Inside the robot's round base, something has to hold the plastic covers at their height over the steel floor plate. Design that support. Four stand in each robot, so we need 600 a year.

- Below: the floor plate, 6.35 mm thick, with a 4.5 mm hole. An M4 × 16 screw comes up through it.
- Above: two covers lie on each other, 3 mm each, with 5.5 mm holes. An M4 × 16 screw comes down through them and a 0.8 mm washer.
- From the plate's top face to the underside of the lower cover: 137.65 mm.

Each screw clamps with about 1 kN. The covers are ABS and mustn't be crushed. It is dry in there, and nobody sees the part.

The support is a plain column with a thread at each end, so I turn it from 12 mm aluminium bar: saw, face to 137.65 mm, chamfer, drill and tap.

The ABS sets the diameter. Inside the 0.5 mm chamfer the end face is 11 mm across, and the cover's hole takes 5.5 mm out of it. That leaves 71 mm², so 1 kN presses with 14 MPa. An 8 mm post would leave only 15 mm² and press with 68 MPa, too much for ABS.

The lower screw reaches 16 − 6.35 = 9.65 mm into the post, and the upper one 16 − 6.8 = 9.2 mm. Both ends are tapped M4, 12 mm deep, so neither screw bottoms before it clamps. The two ends are alike, and the post can't be fitted upside down.

The part in CadQuery (millimetres):

```python
"""Cover post."""

import math
import cadquery as cq

WALL = 3  # formed ABS covers
HEAVY = 6.35
DECK_Z = 104  # underside of the base plate
WAIST_Z = 251
POST_D = 12
POST_THREAD = 12
FLOOR_Z = DECK_Z + HEAVY
POST_L = WAIST_Z - WALL - FLOOR_Z


def tan(degrees):
    return math.tan(math.radians(degrees))


def turned(profile):
    """A solid of revolution about z from (radius, z) points."""
    return cq.Workplane("XZ").polyline(profile).close().revolve(360, (0, 0, 0), (0, 1, 0))


PITCH = {3: 0.5, 4: 0.7, 5: 0.8, 6: 1, 8: 1.25}


def drilled(d, depth):
    """A blind hole from z = 0 down, with the drill's point."""
    return turned([(0, 0), (0, -depth - d / 2 / tan(59)), (d / 2, -depth), (d / 2, 0)])


def blind_thread(d, depth):
    """A tapped blind hole from z = 0 down, drilled four pitches deeper than its thread."""
    thread = cq.Workplane("XY").circle(d / 2).extrude(-depth)
    return drilled(d - PITCH[d], depth + 4 * PITCH[d]).union(thread)


hole = blind_thread(4, POST_THREAD)

result = (
    cq.Workplane("XY")
    .circle(POST_D / 2)
    .extrude(POST_L)
    .edges("%CIRCLE")
    .chamfer(0.5)
    .cut(hole.translate((0, 0, POST_L)))
    .cut(hole.rotate((0, 0, 0), (1, 0, 0), 180))
)
```
